Please design the front end plate of a small network switch case. Measure y from the middle of its lower edge, to the right as seen from outside, and z upward.

It covers a case end 136 x 38.5 mm with 2 mm chamfered corners. The case has M3 threads at y ±62.5, z 5.5 and 33; nothing may stand proud of the face, and the screws have low countersunk heads 5.5 mm across.

Five network jacks, 16.5 wide and 13.2 high, come through flush at y -40, -20, 0, 20 and 40, standing on z 13.6. Three 3 mm lamps come through at y -62.8, -57.6 and -52.4, z 16.6. The jacks and lamps are fixed to a board inside, whose position scatters by a few tenths.

A hand may push along the plate with 100 N in y, and cables may pull 50 N in z. No gap may pass a 2.5 mm probe. 4,000 a year.

The plate is flat with many openings, so it is punched on a turret press from 1.5 mm 5052-H32, then tumbled and powder coated.

Both loads lie in the plate's plane and go into four screws: 100 N is 25 N each, and the countersunk heads centre the plate, so it does not shift in its 3.4 mm holes. The countersinks are 1.05 mm deep and leave a land of 0.45 mm beneath.

Each opening is 0.5 mm larger than its jack or lamp all round. That takes up the coat and the board's scatter, and even with a jack pushed to one side the gap is 1 mm, well under the probe.

The jack windows come to 17.5 x 14.2 mm with 2.5 mm webs. The lamp holes are 4 mm at a 5.2 mm pitch, which leaves webs of only 1.2 mm, less than the sheet's thickness. That is the plate's delicate spot in punching.

The part in FreeCAD (millimetres):

```python
"""Port plate."""

import FreeCAD as App
import Part
from FreeCAD import Vector

DEPTH = 136
HEIGHT = 38.5
PLATE = 1.5
CORNER = 2
SIDE = DEPTH / 2
BOSS_INSET = 5.5
BASE_SCREWS, COVER_SCREWS = ([(way * (SIDE - BOSS_INSET), z) for way in (-1, 1)] for z in (BOSS_INSET, HEIGHT - BOSS_INSET))  # y, z
PORT_SCREWS = BASE_SCREWS + COVER_SCREWS
M3_CLEAR = 3.4
CSK_D = 5.5
STANDOFF_H = 12
BOARD_T = 1.6
BOARD_TOP = STANDOFF_H + BOARD_T
WINDOW_PLAY = 0.5
PORTS, PORT_PITCH = 5, 20
RJ45 = (15.8, 16.5, 13.2)
PORT_YS = [(k - (PORTS - 1) / 2) * PORT_PITCH for k in range(PORTS)]
PORT_WINDOW, PORT_Z = (RJ45[1] + 2 * WINDOW_PLAY, RJ45[2] + 2 * WINDOW_PLAY), BOARD_TOP + RJ45[2] / 2
LAMP_YS = [-62.8 + 5.2 * k for k in range(3)]
LAMP_AXIS = 3
LAMP_D = 3
LAMP_HOLE = LAMP_D + 2 * WINDOW_PLAY


def end_plate(screws):
    """The blank with its screw holes, lying flat with its outer face up; x and y here are the brief's y and z."""
    blank = Part.makeBox(DEPTH, HEIGHT, PLATE, Vector(-SIDE, 0, 0))
    upright = [e for e in blank.Edges if e.BoundBox.ZLength > PLATE / 2]
    blank = blank.makeChamfer(CORNER, upright)
    for x, y in screws:
        blank = blank.cut(Part.makeCylinder(M3_CLEAR / 2, PLATE + 2, Vector(x, y, -1)))
        # 90 degree countersink, as deep as its radius
        blank = blank.cut(Part.makeCone(0, CSK_D / 2, CSK_D / 2, Vector(x, y, PLATE - CSK_D / 2)))
    return blank


width, height = PORT_WINDOW
windows = [
    Part.makeBox(width, height, PLATE + 2, Vector(y - width / 2, PORT_Z - height / 2, -1))
    for y in PORT_YS
]
lamps = [
    Part.makeCylinder(LAMP_HOLE / 2, PLATE + 2, Vector(y, BOARD_TOP + LAMP_AXIS, -1))
    for y in LAMP_YS
]
plate = end_plate(PORT_SCREWS).cut(windows + lamps)

result = plate
Part.show(result)
```
